This piece stands a vibration absorber on its host. Take the host's flat metal face as z = 0. It has eight No. 10-32 tapped holes, equally spaced on a 50.8 mm circle, for socket screws with 7.9 mm heads.

A steel tube, 41.66 mm outside and 36.63 mm in the bore, with 0.3 mm chamfers, is to be centred with its foot at z = 3.81. Inside it hangs a steel mass 30.5 mm across, its lower face at z = 5.08, swinging ±1 mm. A rubber ring fills the space between mass and tube from z = 5.84 upward; its inner edge moves with the mass and its outer edge stays still.

Air under the mass must escape with the unit bolted down. The tube passes on 122 N, up or down. The piece must not carry magnetic flux into the host. It reaches about 61 °C. Keep within 70 mm diameter. We need three a year.

ABS is non-magnetic and holds its shape at 61 °C. For three a year I print it flat side down, then drill the eight holes to 5.1 mm.

The screw heads reach 58.7 mm, so a 60.96 mm flange supports them fully. It is 3.81 mm thick, which sets the tube's foot. A 1.27 mm high spigot, 36.28 mm across, centres the tube; the 0.35 mm of play is filled with epoxy. Under pull, the tube's chamfered foot has about 235 mm² of glue, so 122 N gives 0.5 MPa.

The spigot's top is 0.76 mm below the rubber. Its thin wall lies under the outer part of the ring, which moves less than half as far as the mass. Inside, a 0.76 mm deep well leaves 2.03 mm under the mass, or 1.03 mm at full stroke.

A 4 mm central hole meets a groove 4 mm wide and 1 mm deep in the underside. It runs out to the rim, midway between two screws, so the host cannot close it.

The model, in CadQuery:

```python
"""Bottom frame. Printed flange with a spigot ring for the cylinder and a vented well under the bobbin. Underside at z = 0."""

import cadquery as cq

INCH = 25.4
PAD_D = 1.44 * INCH
LAND_PLAY = 0.05  # on the diameter, between the rubber ring (the pad) and the steel tube's bore
CYLINDER_BORE = PAD_D + LAND_PLAY
FLANGE_D = 2.4 * INCH
FLANGE_H = 0.15 * INCH
BOLT_CIRCLE = 2.0 * INCH
BOLT_HOLES = 8
BOLT_HOLE_D = 5.1  # the 0.201 in clearance drill for No. 10-32 UNF socket screws
PRINT_PLAY = 0.35  # on the diameter of printed pilots; the epoxy fills it
SPIGOT_D = CYLINDER_BORE - PRINT_PLAY  # pilots the cylinder
SPIGOT_H = 0.05 * INCH
SPIGOT_WALL = 1.2
WELL_D = 31.0  # floor of the well under the bobbin
WELL_DEPTH = 0.03 * INCH  # leaves 2 mm under the bobbin
VENT_W, VENT_DEPTH, VENT_ANGLE = 4.0, 0.04 * INCH, 112.5  # hole in the well, and groove under the flange to its rear edge
PRINT_CHAMFER = 0.3

land, floor = FLANGE_H + SPIGOT_H, FLANGE_H - WELL_DEPTH
section = [
    (0, 0),
    (FLANGE_D / 2 - PRINT_CHAMFER, 0),
    (FLANGE_D / 2, PRINT_CHAMFER),
    (FLANGE_D / 2, FLANGE_H - PRINT_CHAMFER),
    (FLANGE_D / 2 - PRINT_CHAMFER, FLANGE_H),
    (SPIGOT_D / 2, FLANGE_H),
    (SPIGOT_D / 2, land - PRINT_CHAMFER),
    (SPIGOT_D / 2 - PRINT_CHAMFER, land),
    (SPIGOT_D / 2 - SPIGOT_WALL, land),
    (WELL_D / 2, floor),
    (0, floor),
]

bolt_holes = (
    cq.Workplane("XY")
    .polarArray(BOLT_CIRCLE / 2, 0, 360, BOLT_HOLES)
    .circle(BOLT_HOLE_D / 2)
    .extrude(land)
)
vent_hole = cq.Workplane("XY").circle(VENT_W / 2).extrude(land)
vent_groove = (
    cq.Workplane("XY")
    .box(FLANGE_D, VENT_W, VENT_DEPTH, centered=(False, True, False))
    .rotate((0, 0, 0), (0, 0, 1), VENT_ANGLE)
)

frame = (
    cq.Workplane("XZ")
    .polyline(section)
    .close()
    .revolve(360, (0, 0), (0, 1))
    .cut(bolt_holes)
    .cut(vent_hole)
    .cut(vent_groove)
)

result = frame
```
